Design the hold-down of a battery pack in a small indoor vehicle.

- Pack: 230 long, 95 high, 4 kg. It stands on a 2 mm sheet whose top is the datum.
- A foam pad, 200 x 36 x 6 mm free, goes between pack and hold-down and should be squeezed by a third. It must not come loose when a bump lifts the pack with its own weight, 40 N.
- The sheet has ears, 50 mm wide, that reach 136 mm from the pack's middle. They have 4.5 mm holes at ±127 along the pack and ±11 across it, over M4 threads in a steel plate.
- Headroom: 120 mm above the datum.
- The pack is lifted out upward for service, so the hold-down must come off from above.
- One per vehicle, 100 vehicles a year.

A bridge over the pack, with two feet on the ears, comes off from above with four screws. Its inside is 231 mm long, 0.5 mm clear of the pack at each end, so the legs also keep the pack from sliding lengthwise. Inside it is 99 mm high: 95 for the pack and 4 for the squeezed pad.

Stiffness chooses the material. Under 40 N spread over 231 mm, a 40 x 2 mm strip on two supports sags about 1.1 mm in steel and 3.4 mm in aluminium. The pad has only 2 mm of squeeze to give, so the strap is S235.

It is laser-cut and bent to a 2 mm inside radius, the feet first, while the legs are still out of the brake's way. The feet end flush with the ears at 136 mm. Their 5 mm holes leave some play for bend tolerance. Tumbling breaks the edges, and powder coating keeps rust off.

The model, in CadQuery:

```python
"""Battery strap."""

import cadquery as cq

THIN = 2
BATTERY, BATTERY_Y, STRAP_W, STRAP_PAD = (230, 130, 95), 75, 40, (6, 4)  # the foam pad free, and squeezed by a third
BATTERY_SCREWS = [(x, BATTERY_Y + y) for x in (-127, 127) for y in (-11, 11)]


def hat(inside, height, foot, t):
    """The section of a bridge with two feet, its corners still sharp."""
    under = [(inside / 2, height - t), (inside / 2, 0), (foot, 0)]
    over = [(foot, t), (inside / 2 + t, t), (inside / 2 + t, height)]
    half = under + over
    return half + [(-x, z) for x, z in half[::-1]]


def bent_sheet(inside, height, foot, t, width):
    """A bridge of sheet in XZ, bent to an inside radius of one thickness."""
    sheet = (
        cq.Workplane("XZ")
        .polyline(hat(inside, height, foot, t))
        .close()
        .extrude(width / 2, both=True)
    )
    x = inside / 2
    bends = [(x, 0, 2 * t), (x + t, t, t), (x + t, height, 2 * t), (x, height - t, t)]
    for side in (-1, 1):
        for x, z, radius in bends:
            sheet = sheet.edges(cq.selectors.NearestToPointSelector((side * x, 0, z))).fillet(radius)
    return sheet


STRAP_FOOT = BATTERY_SCREWS[-1][0] + 9

result = (
    bent_sheet(BATTERY[0] + 1, BATTERY[2] + STRAP_PAD[1] + THIN, STRAP_FOOT, THIN, STRAP_W)
    .copyWorkplane(cq.Workplane("XY", origin=(0, 0, THIN)))
    .pushPoints([(x, y - BATTERY_Y) for x, y in BATTERY_SCREWS])
    .hole(5, THIN)
)
```
